The rear of a gripper's air cylinder has to be closed, and opened again when seals are changed. Distances are in mm from a shoulder in the bore, forward being toward the piston.

- Forward of the shoulder the bore is 33.2; behind it, 35.
- A 35 x 1.5 circlip sits in a groove that starts 2.0 behind the shoulder.
- Seal: O-ring 30 x 1.5.
- The piston's cushion, a rubber ring 28 mm across, must be stopped on a flat face 6.36 forward.
- Air enters through a 2 mm hole in the bore's wall, 4.6 to 6.6 forward, and must always reach the cylinder.
- Pressure is 7 bar at most, which gives 606 N toward the circlip.
- A fitter should not be able to put it in the wrong way round, and must be able to draw it out from behind.
- Yearly need: 1,000.

Three steps, turned in one chucking from 6061-T6 and anodised, answer the list.

The flange, 34.92 across and 2 thick, fills the space between shoulder and circlip. Put in backwards, it would stop at the shoulder with the rest of the plug covering the circlip's groove, so the mistake shows at once.

The spigot, 33.12 across and 4.3 long, carries the O-ring in a groove of 30.8 root diameter, which squeezes it by 20%. It ends short of the air hole.

From there a boss of 29 mm reaches 2.06 further and stops the piston's cushion. It leaves a ring 2.1 wide round itself, so air from the hole always gets past.

For removal there is an M4 thread in the rear face. It is blind, with over 1 mm of metal left beneath, so it opens no leak.

CAD program (FreeCAD, mm):

```python
"""Bore plug. z runs to the rear from the spigot's front face, which lies 4.3 forward of the bore's shoulder."""

import math
import FreeCAD as App
import Part
from FreeCAD import Vector

INCH = 25.4
LEAD_IN = 0.4  # chamfer on the boss's front edge
EDGE_BREAK = 0.3
DRILL_POINT = 140
BODY_L = 2.75 * INCH
PIVOT_X, PIVOT_Y = 0.3 * INCH, 0.9 * INCH
CAM_X = 7.4
CLOSED, OPEN = -5, 15


def drive_pin_x(swing):
    """Where the drive pin stands on the axis when the jaws have swung so far."""
    turn = math.radians(swing)
    return PIVOT_X + (CAM_X - PIVOT_Y * math.sin(turn)) / math.cos(turn)


STROKE = drive_pin_x(CLOSED) - drive_pin_x(OPEN)
FLOOR_X = 36
PLUG_SEAT_D = 33.2
RING_BORE_D = 35
RING_GROOVE_W = 1.6
RING_LAND = 3
PLUG_FLANGE, PLUG_SPIGOT, PLUG_PLAY, PLUG_BOSS_D = 2, 4.3, 0.08, 29
PLUG_GROOVE_D = 30.8
PLUG_GROOVE_W = 2.1
PLUG_LAND = 1.2
PULLER_D = 4
PULLER_DRILL = 3.3
PULLER_SINK = 4.4
PULLER_DEPTH, PULLER_DRILL_DEPTH = 5.2, 6.3
RING_X = BODY_L - RING_LAND - RING_GROOVE_W
SHOULDER_X = RING_X - PLUG_FLANGE
PLUG_X = SHOULDER_X - PLUG_SPIGOT
PISTON_LAND = 2.5
PISTON_GROOVE_W = 4
BUMPER_T = 2
PISTON_L = 2 * PISTON_LAND + PISTON_GROOVE_W
PISTON_OPEN_X = FLOOR_X + BUMPER_T
PLUG_BOSS_H = PLUG_X - (PISTON_OPEN_X + STROKE + PISTON_L + BUMPER_T)  # the piston's rear stop


def point_length(d):
    """Length of a drill's cone."""
    return d / 2 / math.tan(math.radians(DRILL_POINT / 2))


def turned(*points):
    """The solid that an outline of (radius, z) points makes about the z axis."""
    outline = Part.makePolygon([Vector(x, 0, z) for x, z in points + points[:1]])
    return Part.Face(outline).revolve(Vector(0, 0, 0), Vector(0, 0, 1), 360)


def blind_hole(d, depth, drill, drill_depth, sink, flat=False):
    """A countersunk hole, tapped or reamed to depth, that ends flat or in its drill's point. It runs down from z = 0."""
    return turned((0, 0), (0, -drill_depth - (0 if flat else point_length(drill))), (drill / 2, -drill_depth), (drill / 2, -depth),
                  (d / 2, -depth), (d / 2, (d - sink) / 2), (sink / 2, 0))


puller = blind_hole(PULLER_D, PULLER_DEPTH, PULLER_DRILL, PULLER_DRILL_DEPTH, PULLER_SINK)
r, flange, root, boss = (PLUG_SEAT_D - PLUG_PLAY) / 2, (RING_BORE_D - PLUG_PLAY) / 2, PLUG_GROOVE_D / 2, PLUG_BOSS_D / 2
groove_end, outside = PLUG_LAND + PLUG_GROOVE_W, PLUG_SPIGOT + PLUG_FLANGE
# stop boss, spigot with its seal groove, and the flange that lets it in one way only
plug = turned((0, -PLUG_BOSS_H), (boss - LEAD_IN, -PLUG_BOSS_H), (boss, LEAD_IN - PLUG_BOSS_H), (boss, 0),
              (r - EDGE_BREAK, 0), (r, EDGE_BREAK), (r, PLUG_LAND), (root, PLUG_LAND), (root, groove_end), (r, groove_end),
              (r, PLUG_SPIGOT), (flange, PLUG_SPIGOT), (flange, outside), (0, outside))
plug = plug.cut(puller.translated(Vector(0, 0, outside)))

result = plug
Part.show(result)
```
